This shaft carries one driven wheel of an indoor robot and takes its torque from a coupling, so that the gearbox never feels the wheel's load. Positions are measured from the coupling end.

- Coupling hub: 10 mm bore, over the first 10 mm, held by an M4 set screw at 5 mm.
- Two 6001 bearings (12 × 28 × 8) at 13 to 21 mm and 28 to 36 mm, with a loose 7 mm sleeve between their inner rings. The inner rings must be held endways on the shaft.
- Wheel hub: 12 mm bore with a keyway for a 4 × 4 × 14 key, from 44 to 62 mm. It must come off outward for service.
- Torque: 5 N m from the brake.
- Tyre: 125 mm across, its middle at 37 mm, with up to 160 N upward and 130 N sideways at the tread.
- Quantity: 100 a year.

Everything is round and in line, so the axle is turned from C45 bar, from both ends. A 16 mm collar between 36 and 44 mm does two jobs: the outer bearing stops against one side of it and the wheel hub against the other. A circlip groove just before 13 mm locks the inner rings from the other end.

The bearing seat is ground to 12.01 mm for a light press. The wheel seat is 11.98 mm, so the hub slides off. The shaft ends at 61.5 mm, half a millimetre inside the hub, so a washer under an M5 end screw clamps the hub and not the shaft.

The sideways load gives 130 × 62.5 = 8.1 N m, and the upward load, 7 mm from the hub's shoulder, adds 1.1. Beside the keyway about 120 mm³ of section modulus is left, so the stress is some 77 MPa. At the coupling a 1 mm flat takes the set screw. Counting only the 9 mm round inside it, 5 N m gives 35 MPa. Both are low for C45. The axle is blackened.

CAD program (CadQuery, mm):

```python
"""Axle."""

import math
import cadquery as cq

COUPLING_AT = 5
COUPLING_HUB_L = 10
HOUSING_L = 61
BEARING_ID = 12
BEARING_W = 8
SLEEVE_L = 7
COLLAR_D = 16
COLLAR_L = 8
BEARINGS_AT = (HOUSING_L - 2 * BEARING_W - SLEEVE_L, HOUSING_L - BEARING_W)
AXLE_AT, AXLE_END_D = COUPLING_AT + 2 * COUPLING_HUB_L, 10
CIRCLIP_GROOVE_D = 11.5
CIRCLIP_GROOVE_W = 1.1
HUB_AT = HOUSING_L + COLLAR_L
HUB_L = 18
KEY_W = 4
KEY_L = 14
KEY_SEAT = 2.5
AXLE_L = HUB_AT + HUB_L - 0.5 - AXLE_AT
SEAT_PRESS, SEAT_PLAY = 0.01, 0.02
PITCH = {3: 0.5, 4: 0.7, 5: 0.8, 6: 1, 8: 1.25, 10: 1.5, 12: 1.75}


def drilled(d, depth):
    """A blind hole with its 118 degree point, down from the origin."""
    point = d / 2 / math.tan(math.radians(59))
    return (
        cq.Workplane("XZ")
        .polyline([(0, 0), (d / 2, 0), (d / 2, -depth), (0, -depth - point)])
        .close()
        .revolve(360, (0, 0), (0, 1))
    )


def tapped(d, depth):
    """A blind tapped hole, drilled three pitches deeper."""
    return (
        cq.Workplane("XY")
        .circle(d / 2)
        .extrude(-depth)
        .union(drilled(d - PITCH[d], depth + 3 * PITCH[d]))
    )


AXLE_TAP_L = 13
LEAD_IN = 0.5


def axle_profile():
    """Radius and length from the coupling's end."""
    end, seat, wheel = (AXLE_END_D - SEAT_PLAY) / 2, (BEARING_ID + SEAT_PRESS) / 2, (BEARING_ID - SEAT_PLAY) / 2
    collar, hub = HOUSING_L - AXLE_AT, HUB_AT - AXLE_AT
    return [(end - LEAD_IN, 0), (end, LEAD_IN), (end, COUPLING_HUB_L), (seat - LEAD_IN, COUPLING_HUB_L), (seat, COUPLING_HUB_L + LEAD_IN),
            (seat, collar), (COLLAR_D / 2, collar), (COLLAR_D / 2, hub), (wheel, hub), (wheel, AXLE_L - LEAD_IN), (wheel - LEAD_IN, AXLE_L)]


KEY_AT = HUB_AT + HUB_L / 2
FLAT_DEPTH, FLAT_L = 1, 9

circlip_groove = (
    cq.Workplane("XY", origin=(0, 0, BEARINGS_AT[0] - AXLE_AT))
    .circle(COLLAR_D / 2)
    .circle(CIRCLIP_GROOVE_D / 2)
    .extrude(-CIRCLIP_GROOVE_W)
)
flat = (
    cq.Workplane("XY", origin=(0, AXLE_END_D - FLAT_DEPTH, 0))
    .rect(AXLE_END_D, AXLE_END_D)
    .extrude(FLAT_L)
)
keyway = (
    cq.Workplane("XZ", origin=(0, BEARING_ID / 2 - KEY_SEAT, KEY_AT - AXLE_AT))
    .slot2D(KEY_L, KEY_W, 90)
    .extrude(-KEY_W)
)

axle = (
    cq.Workplane("XZ")
    .polyline([(0, 0), *axle_profile(), (0, AXLE_L)])
    .close()
    .revolve(360, (0, 0), (0, 1))
    .cut(circlip_groove)
    .cut(flat)
    .cut(keyway)
    .cut(tapped(5, AXLE_TAP_L).translate((0, 0, AXLE_L)))
)

result = axle
```
